Three keys and three status lamps on an outdoor robot must work through a sealed deck. This part is what the finger presses, what shows the light and what keeps hose water out.

The datum is the middle key's centre on the deck's top face. The other keys are 26 mm to each side; the lamps are 20 mm ahead, at the middle and 12 mm to each side. The deck has 18.4 mm holes under the keys and 5 mm ones under the lamps. Switch tops lie 8 mm below the deck. The console above has its underside at 6 mm and its face at 9, with holes of 13.8 mm for keys and 4.6 for lamps. A frame about 2 mm wide presses down to 1.15 mm above the deck; its outline runs from 13 mm behind to 29 ahead and 38 to each side. 20,000 a year.

One sheet can do all three jobs if it is soft and steady from frost to summer heat, so it is pressed in silicone. Its grey tint must stay translucent for the lamps. The sheet is 1.5 mm thick and fills the frame's outline, 42 × 76 mm. The frame squeezes its rim by 0.35 mm, nearly a quarter, and closes off all six holes together.

Each key cap is 13 mm across and stands 2 mm proud of the console. It hangs on a ring of web 0.7 mm thick and 2.5 mm wide, thin enough to give under a finger while the rim stays still. A stem inside the cap reaches down through the deck and stops 0.5 mm above the switch, so tolerances can't hold a key pressed.

The lamp posts are 4.2 mm across and end flush with the console, where dirt has no pocket to settle in.

CAD program (FreeCAD, mm):

```python
"""Keymat. x points ahead, y to the left and z up; the middle key's centre on the deck's top face is at (-10, 0, 279)."""

import math
import FreeCAD as App
import Part
from FreeCAD import Vector

BOARD_T = 1.6
TOWER_Z = 279
CONSOLE_Z = 288
KEYS, LAMPS, KEY_CAP_D, KEYMAT, KEYMAT_T = [(-10, y) for y in (-26, 0, 26)], [(10, y) for y in (-12, 0, 12)], 13, (-23, 19, 38, 5), 1.5
KEY_WEB_D, KEY_WEB_T, KEY_TOP, KEY_SWITCH_H, KEY_GAP = 18, 0.7, CONSOLE_Z + 2, 5, 0.5
KEY_BOARD_Z = 266 - BOARD_T


def lean(height, draft):
    return abs(height) * math.tan(math.radians(draft))


def oblong(rear, front, half, radius, z, height):
    box = Part.makeBox(front - rear, 2 * half, height, Vector(rear, -half, z))
    uprights = [e for e in box.Edges if abs(e.Vertexes[0].Z - e.Vertexes[-1].Z) > height / 2]
    return box.makeFillet(radius, uprights)


def peg(x, y, root, tip, d, draft=1.0):
    """A round boss or hole, d across at its root."""
    axis = Vector(0, 0, math.copysign(1, tip - root))
    return Part.makeCone(d / 2, d / 2 - lean(tip - root, draft), abs(tip - root), Vector(x, y, root), axis)


def pegs(points, root, tip, d, draft=1.0):
    return [peg(x, y, root, tip, d, draft) for x, y in points]


top = TOWER_Z + KEYMAT_T
mat = oblong(*KEYMAT, TOWER_Z, KEYMAT_T)
mat = mat.fuse(pegs(KEYS, top, KEY_TOP, KEY_CAP_D) + pegs(LAMPS, top, CONSOLE_Z, 4.2)).removeSplitter()
mat = mat.cut(pegs(KEYS, TOWER_Z, KEY_TOP - 3, KEY_CAP_D - 3) + pegs(KEYS, TOWER_Z, top - KEY_WEB_T, KEY_WEB_D))  # each cap hangs on a thin web
mat = mat.fuse(pegs(KEYS, KEY_TOP - 3, KEY_BOARD_Z + BOARD_T + KEY_SWITCH_H + KEY_GAP, 4.6)).removeSplitter()

result = mat
Part.show(result)
```
